The forearm of a robot's arm needs its main beam, 25 a year. Distances run along it from the elbow's axis, forward positive: a 25 mm elbow tube crosses underneath at 0, lugs of the lifting actuator join its sides from about 120 to 215 mm, side braces join at 430 to 480 mm, and the wrist's axis is at 841 mm, round which the gear case of the jaws' motor sweeps 84 mm; from 700 mm the wrist's motor lies beside the beam, 17 mm from its centre plane. A camera needs upright M6 through bolts at -74 and -52 mm, an accessory at 280 and 449 mm. With the beam level it carries 98 N at 961 mm, 29 N at 900 mm and 15 N at 770 mm; if the gripper hooks something fixed, up to 830 N may act across it at 961 mm.

Lugs, braces and end fittings all want flat faces to weld to, so I take square tube: S355, 32 mm with a 2 mm wall, sawn to 832 mm. It weighs about 1.5 kg. Its half width of 16 mm still passes the motor. It runs from -88 mm, behind the camera's bolts, to 744 mm, which leaves 13 mm for an end fitting before the gear case's sweep.

The through holes are 10.2 mm, wider than M6 needs, so that a sleeve can be welded in and the bolts don't crush the tube.

The hole at 280 mm is the weakest section, with a modulus of about 1,580 mm³. Normal work bends it there with 67 + 18 + 7 = 92 N m, or 58 MPa. A hooked gripper gives 830 × 0.681 = 565 N m and about 355 MPa, which is yield, if the braces take nothing. They do take a share, but this overload is one to test rather than to work with.

The model, in CadQuery:

```python
"""Boom."""

import cadquery as cq

BOOM_SIZE = 32
TUBE_WALL = 2
BOOM_X0 = -88
BOOM_X1 = 744
SLEEVE_HOLE = 10.2
CAMERA_PIVOT = (-63, 103)
BRACKET_BOLTS = (-11, 11)
CLAMP_PLATE_XS = (280, 449)


def square_tube(size, wall, start, end):
    """Square tube along x."""
    section = cq.Workplane("YZ", origin=(start, 0, 0))
    outside = section.rect(size, size).extrude(end - start).edges("|X").fillet(wall + 1)
    inside = section.rect(size - 2 * wall, size - 2 * wall).extrude(end - start).edges("|X").fillet(1)
    return outside.cut(inside)


BOOM_BOLT_XS = [CAMERA_PIVOT[0] + x for x in BRACKET_BOLTS] + list(CLAMP_PLATE_XS)

bolt_holes = (
    cq.Workplane("XZ")
    .pushPoints([(x, 0) for x in BOOM_BOLT_XS])
    .circle(SLEEVE_HOLE / 2)
    .extrude(BOOM_SIZE, both=True)
)

result = square_tube(BOOM_SIZE, TUBE_WALL, BOOM_X0, BOOM_X1).cut(bolt_holes)
```
